This wall closes the front of a synthesizer's cabinet and carries its valve stacks, 2.9 kg in all. Positions are (x from the middle, z above the bench) in mm.

- It stands on a base at z 25, under a lid at 398.5, between side covers 247 apart.
- Screws entering from outside: base M4 at x 0, ±80 and lid M4 at x ±75, both 11 behind the front face; sides M3 at z 116 and 291, 9 behind.
- Front M4 screws: (±34.5, 249.5), (0, 230.5), (±73, 230.5), (±114, 246.5), (±114, 66).
- Two valve faces, 195 x 23, show through at (6, 316) and (6, 357). M4 screws pass 17.5 above each centre, at x −62, 6, 74.
- M4 screws pass from inside at (±114, 113).
- Tube bundles, 12 across: (0, 284), (±58.5, 284). Tube rows at z 150: 50 wide at x ±85, 64 wide at x 10.
- Ribbon grommet 46 x 9: (0, 164). Air connector, 9.3 across: (−71.4, 195.85).
- 40 a year.

The wall needs many openings, stiffness and threads that can be reached from outside. Laser-cut 1.5 mm steel with four flanges gives all three without tooling.

The top and bottom flanges reach back 20 mm and the side ones 16 mm, which takes in the screw lines 11 and 9 mm behind the face. Small corner notches keep the bends from tearing into each other.

An M4 thread cut in 1.5 mm sheet has only two turns. Holes of 5.4 and 4.2 mm therefore take pressed-in M4 and M3 nuts; screws that only pass through get 4.5 mm.

The windows are 197 x 25 mm, 1 mm clear of the valve faces all round, with a 16 mm web between them. Tube bundles get 15 mm holes, tube rows 9 mm slots, and the air connector an 11 mm hole.

The outline and larger openings are broken by 0.2 mm so that tubes aren't cut. Powder coat follows, with the nut holes masked.

CAD program (build123d, mm):

```python
"""Front panel."""

import math
from collections import Counter
from build123d import *

CLEAR_M4 = 4.5
CLINCH_M3, CLINCH_M4 = 4.2, 5.4
WIDTH = 250
HEIGHT = 400
SHEET = 1.5
BEND = 1.5
RELIEF = 0.5
CORNER = SHEET + BEND
EDGE_BREAK, OPENING_MIN = 0.2, 13  # brushed onto the panel's outline, and onto its openings from this size up
HALF = WIDTH / 2 - SHEET
WALL_TOP = HEIGHT - SHEET
BASE_TOP = 25
FLANGE = 20
SIDE_FLANGE = 16
FLANGE_SCREW = 11
SIDE_SCREW_Y = 9
TOP_SCREWS_X, BASE_SCREWS_X, SIDE_SCREWS_Z = (-75, 75), (-80, 0, 80), (116, 291)
WINDOW, UPPER_X, UPPER_Z = (197, 25), 6, (357, 316)
TUBE_HOLE_D, TUBE_HOLES_X, TUBE_HOLE_Z = 15, (-58.5, 0, 58.5), 284
LOW_SLOTS, LOW_SLOT_W, LOW_SLOT_Z = ((-85, 56), (10, 70), (85, 56)), 9, 150
RIBBON_SLOT, RIBBON_Z = (46, 9), 164
FRONT_SCREW_X = 114
GUARD_SCREW_Z = 246.5
TRAY_SCREW_Z = 66
PLATE_T = 6
CHANNEL_T = 4
MEMBRANE_T = 0.15
PORT_FACE = MEMBRANE_T + CHANNEL_T
STACK_T = PORT_FACE + PLATE_T
GALLERY_DEEP = 14
MAIN_TOP = 220
CELL_PITCH = 6.8
MOUNT_SCREWS = [(-34.5, 249.5), (34.5, 249.5), (-73, 230.5), (0, 230.5), (73, 230.5)]
MAIN_Z = MAIN_TOP - STACK_T
MAIN_GALLERY_Z = MAIN_Z - GALLERY_DEEP
MAIN_FEED_X = -10.5 * CELL_PITCH
FEED_CLEAR = 11
UPPER_FIXINGS = [(x, 17.5) for x in (-68, 0, 68)]
BAR_SCREW_Z = 113


def flange_section(edge, outward, inward, reach):
    """Bend and leg of a flange. edge: where the bend leaves the panel's outer face; reach: its height over that face."""
    plane = Plane(origin=edge, x_dir=outward, z_dir=Vector(outward).cross(Vector(inward)))
    with BuildSketch(plane) as section:
        with BuildLine():
            RadiusArc((0, 0), (CORNER, CORNER), -CORNER)
            Polyline((CORNER, CORNER), (CORNER, reach), (BEND, reach), (BEND, CORNER))
            RadiusArc((BEND, CORNER), (0, SHEET), BEND)
            Line((0, SHEET), (0, 0))
        make_face()
    return section.sketch


def break_cut_edges(sheet, size):
    """Breaks the outline and the openings of a sheet piece on both sides. With a size of 0 they stay as the laser leaves them."""
    sides = sheet.faces().filter_by(lambda face: face.area > SHEET * face.outer_wire().length / 2)
    rims = Counter(edge for face in sides for rim in face.wires() if rim.length > math.pi * OPENING_MIN for edge in rim.edges())
    if size:
        chamfer([edge for edge, count in rims.items() if count == 1], size)


def holes(points, d):
    """Round holes in the open sketch."""
    with Locations(*points):
        Circle(d / 2, mode=Mode.SUBTRACT)


def shifted(points, origin):
    return [(origin[0] + x, origin[1] + y) for x, y in points]


edge_break = EDGE_BREAK

half, low, high = HALF - CORNER, BASE_TOP + CORNER, WALL_TOP - CORNER
middle, height = (low + high) / 2, high - low
with BuildPart() as panel:
    with BuildSketch(Plane.XZ):
        with Locations((0, middle)):
            Rectangle(2 * half, height)
            with GridLocations(2 * half, height, 2, 2):
                Rectangle(2 * RELIEF, 2 * RELIEF, mode=Mode.SUBTRACT)
        for z in UPPER_Z:
            with Locations((UPPER_X, z)):
                Rectangle(*WINDOW, mode=Mode.SUBTRACT)
            holes(shifted(UPPER_FIXINGS, (UPPER_X, z)), CLEAR_M4)
        holes([(x, TUBE_HOLE_Z) for x in TUBE_HOLES_X], TUBE_HOLE_D)
        holes(MOUNT_SCREWS + [(side * FRONT_SCREW_X, z) for side in (-1, 1) for z in (GUARD_SCREW_Z, TRAY_SCREW_Z)], CLINCH_M4)
        holes([(side * FRONT_SCREW_X, BAR_SCREW_Z) for side in (-1, 1)], CLEAR_M4)
        holes([(MAIN_FEED_X, MAIN_GALLERY_Z)], FEED_CLEAR)
        for x, length in LOW_SLOTS:
            with Locations((x, LOW_SLOT_Z)):
                SlotOverall(length, LOW_SLOT_W, mode=Mode.SUBTRACT)
        with Locations((0, RIBBON_Z)):
            SlotOverall(*RIBBON_SLOT, mode=Mode.SUBTRACT)
    extrude(amount=-SHEET)
    for side, z, screws in ((-1, low, BASE_SCREWS_X), (1, high, TOP_SCREWS_X)):
        extrude(flange_section((0, 0, z), (0, 0, side), (0, 1, 0), FLANGE), amount=half - RELIEF, both=True)
        with Locations(*[(x, FLANGE_SCREW, z + side * CORNER) for x in screws]):
            Hole(CLINCH_M4 / 2, SHEET)
        extrude(flange_section((side * half, 0, middle), (side, 0, 0), (0, 1, 0), SIDE_FLANGE), amount=height / 2 - RELIEF, both=True)
        with Locations(Plane.YZ.offset(side * HALF)), Locations(*[(SIDE_SCREW_Y, z) for z in SIDE_SCREWS_Z]):
            Hole(CLINCH_M3 / 2, SHEET)
    break_cut_edges(panel, edge_break)

result = panel.part
```
